This cap closes the free end of a robot's 90 × 114 mm beam and houses what stands out of it. x = 0 is the beam's end, outward positive; y runs back from its front, z up from its underside. Places are (y, z).

- Threads in the beam: M4 at (17, 5) and (74, 5). In its lid: M3 at (15, 107) and (73, 107).
- Belt idler: 22 mm across, centred at x 0.5, z 54.9, from y 13 to 31.
- Its slider: to x 8.5, y 38 to 49, z 35 to 75, with an M4 thread at (43.5, 63.4) to be pulled outward with 180 N. Both move out by up to 3 mm.
- Two buffers, 12 mm across and 16 mm high with 6 mm M4 studs, at (11, 19) and (11, 94). Their tips stand at x −7.5, and each stops 3 J in 7 mm.
- A front strip hangs on 3 mm dowels at (4, 29) and (4, 81).
- 400 a year.

The idler sets the thickness. It reaches 0.5 + 11 + 3 = 14.5 mm past the beam, so its pocket is 15 mm deep, and a 20 mm cap keeps a 5 mm wall outside it. Milling from 6061 plate suits pockets of several depths at this volume, and 7 mm corner radii let a stout cutter make them.

The slider needs 11.5 mm and gets a 12 mm pocket. Of the 8 mm behind it, the draw screw's head takes 4.5 mm and bears on the other 3.5 mm. Its 180 N on about 23 mm² is 8 MPa.

The buffers are 16 mm high but may stand out only 7.5 mm, so they sit 8.5 mm deep in 18 mm bores. The rubber needs that width to bulge. It keeps its volume, so when 7 mm of stroke squeezes it from 16 to 9 mm, it swells to 12 × √(16/9) = 16 mm on average and nearly 18 mm at its middle; in a 15 mm bore it would press on the wall and go hard before the end of its stroke. The 18 mm bores still leave 2 mm to the front face and 1.7 mm to the lower dowel's hole. Below them the M4 threads go 7 mm further and stay blind.

The dowels are pressed into reamed holes. The upright outer edges are rounded to 6 mm. The top also has an M6 thread.

The model, in OpenSCAD:

```openscad
// Right end cap.

$fn = 96;
eps = 0.01;

// [thread size, value]
PITCH = [[3, 0.5], [4, 0.7], [5, 0.8], [6, 1], [8, 1.25]];
CLEAR = [[3, 3.4], [4, 4.5], [5, 5.5], [6, 6.6], [8, 9]];
SEAT_D = [[3, 6], [4, 7.5], [5, 9], [6, 11]];
TIGHT = -0.02;
PULLEY_D = 14.5;
IDLER_D = 18.3;
SLIDER_T = 11;
DRAW_Y = 8.5;
Y_BUFFER = [12, 16];
COLUMN_R = 6;
BEAM_D = 90;
BEAM_H = 114;
CAP_T = 20;
TOP_PORTS = [[15, 107], [73, 107]];
RIGHT_PORTS = [[17, 5], [74, 5]];
CAP_POST_Y = 42;
WEB_Y = 38;
Y_BELT_Z = 53;
Y_BUFFERS_AT = [[11, 19], [11, 94]];
BUFFER_SINK = 8.5;
STRIP_RIBS = [29, 81];
STRIP_PIN_Y = 4;
IDLER_ROOM = [15, [10, 35], [40, 70]];  // depth, y limits, z limits
SLIDER_ROOM = [12, [28, 55], [31, 79]];
ROOM_R = 7;

STRIP_PINS = [for (z = STRIP_RIBS) [STRIP_PIN_Y, z]];
IDLER_SHIFT = (IDLER_D - PULLEY_D) / 2;  // the idler is larger than the motor's pulley, and sits this much higher to keep the belt's lower run level
Y_IDLER_Z = Y_BELT_Z + IDLER_SHIFT;

// A pocket in the inner face; its edges along X are rounded.
module room(depth, y, z, r = ROOM_R) {
    translate([-eps, 0, 0])
        rotate([90, 0, 90])
            linear_extrude(depth + eps)
                translate([y[0] + r, z[0] + r])
                    offset(r)
                        square([y[1] - y[0] - 2 * r, z[1] - z[0] - 2 * r]);
}

// Places at (y, z) whose -z points into the cap from its outer face.
module from_outside(spots) {
    for (p = spots)
        translate([CAP_T, p[0], p[1]]) rotate([0, 90, 0]) children();
}

// Places at (y, z) whose -z points outward from a depth of x.
module from_inside(spots, x = 0) {
    for (p = spots)
        translate([x, p[0], p[1]]) rotate([0, -90, 0]) children();
}

// A hole of steps [diameter, depth] from its mouth, with a lead-in chamfer or a drill's point.
module bored(steps, point = false, lead = 0) {
    last = steps[len(steps) - 1];
    mouth_r = steps[0][0] / 2 + lead;
    rotate_extrude()
        polygon(concat(
            [[0, eps], [mouth_r, eps]],
            lead > 0 ? [[mouth_r, 0]] : [],
            [for (i = [0 : len(steps) - 1], end = [0, 1])
                [steps[i][0] / 2,
                 -(end == 1 ? steps[i][1] : i == 0 ? lead : steps[i - 1][1])]],
            [[0, -last[1] - (point ? 0.3 * last[0] : 0)]]
        ));
}

module clearance(m, length, seat) {
    bored([[lookup(m, SEAT_D), seat], [lookup(m, CLEAR), length + eps]]);
}

module tapped(m, depth) {
    pitch = lookup(m, PITCH);
    bored([[m, depth], [round((m - pitch) * 10 + 0.01) / 10, depth + 2 * pitch]], point = true);
}

// pilot: how far the drill goes past the reamer in a blind hole.
module reamed(d, depth, pilot = 1) {
    bored([[d, depth], [round((d - 0.2) * 10) / 10, depth + pilot]], point = true, lead = 0.3);
}

// x = 0 lies on the beam's end.
module blank() {
    linear_extrude(BEAM_H)
        hull() {
            square([CAP_T - COLUMN_R, BEAM_D]);
            for (y = [COLUMN_R, BEAM_D - COLUMN_R])
                translate([CAP_T - COLUMN_R, y]) circle(COLUMN_R);
        }
}

difference() {
    blank();

    from_outside(TOP_PORTS) clearance(3, CAP_T, seat = 3.5);
    from_outside(RIGHT_PORTS) clearance(4, CAP_T, seat = 4.5);
    translate([CAP_T / 2, CAP_POST_Y, BEAM_H]) tapped(6, 8);

    // inner face
    for (r = [IDLER_ROOM, SLIDER_ROOM])
        room(r[0], r[1], r[2]);
    from_inside(STRIP_PINS) reamed(3 + TIGHT, 7);
    from_inside(Y_BUFFERS_AT) bored([[Y_BUFFER[0] + 6, BUFFER_SINK]]);  // room for the squeezed rubber to bulge
    from_inside(Y_BUFFERS_AT, BUFFER_SINK) tapped(4, 7);

    from_outside([[WEB_Y + SLIDER_T / 2, Y_IDLER_Z + DRAW_Y]])
        clearance(4, CAP_T - SLIDER_ROOM[0], seat = 4.5);
}
```
